The disc closes the front of a cookie press and shapes the dough that is pushed through it.

- It drops into a ring with a 50.6 mm seat and a 48.4 mm opening, and is clamped there by the end of a tube, 49 mm inside and 50 mm outside. That joint must seal without a gasket.
- Pattern: three arms, at least 30 mm across.
- Pressure: up to 2.5 bar from behind, with the front unsupported inside the opening.
- It must stay flat, be safe to wipe by hand, and neither rust nor taint food.
- Quantity: 200,000 a year.

Pressure on an unsupported plate settles the material. For a solid 0.8 mm disc over the 48.4 mm opening, the bending stress is about 1.24 × 0.25 × 24.2² / 0.8² = 280 MPa, and the slots raise it. Annealed stainless would dish, so the disc is hard-rolled 301.

It is 50.2 mm across, which leaves 0.2 mm all round in its seat. Both faces are plain, because the tube seals directly on one of them.

Three slots, 120° apart, make the arms. Each is 14.4 mm long and widens from about 5 to 6 mm toward the rim, reaching a 35 mm circle. Round ends suit the punches and leave no sharp corners for cracks to start. The webs between the slots are still about 5 mm wide at their narrowest, near the centre.

A compound die cuts slots and outline in one stroke, and tumbling takes off the burrs.

The model, in FreeCAD:

```python
"""Disc."""

import FreeCAD as App
import Part
from FreeCAD import Vector

BARREL_R = 25
DISC_R, DISC_T, SLOTS, SLOT_ENDS = BARREL_R + 0.1, 0.8, 3, ((5.8, 2.5), (14.7, 3))  # each end of a slot: distance, radius


def upright_edges(shape, x):
    """The edges of a slot that stand along z at the given x."""
    return [e for e in shape.Edges if e.BoundBox.ZLength > DISC_T / 2 and abs(e.CenterOfMass.x - x) < 1e-3]


def make_slot():
    """A slot of the disc, along +x."""
    (near, small), (far, large) = SLOT_ENDS
    spread = (large - small) / (far - near)
    x_far, y_far = far + large, large * (1 + spread)
    x_near, y_near = near - small, small * (1 - spread)
    points = [(x_far, y_far), (x_near, y_near), (x_near, -y_near), (x_far, -y_far), (x_far, y_far)]
    outline = Part.makePolygon([Vector(x, y, 0) for x, y in points])
    body = Part.Face(outline).extrude(Vector(0, 0, DISC_T))
    body = body.makeFillet(small - 0.05, upright_edges(body, x_near))
    return body.makeFillet(large - 0.05, upright_edges(body, x_far))


slot = make_slot()
disc = Part.makeCylinder(DISC_R, DISC_T)
for i in range(SLOTS):
    disc = disc.cut(slot.rotated(Vector(0, 0, 0), Vector(0, 0, 1), 90 + i * 360 / SLOTS))

result = disc
Part.show(result)
```
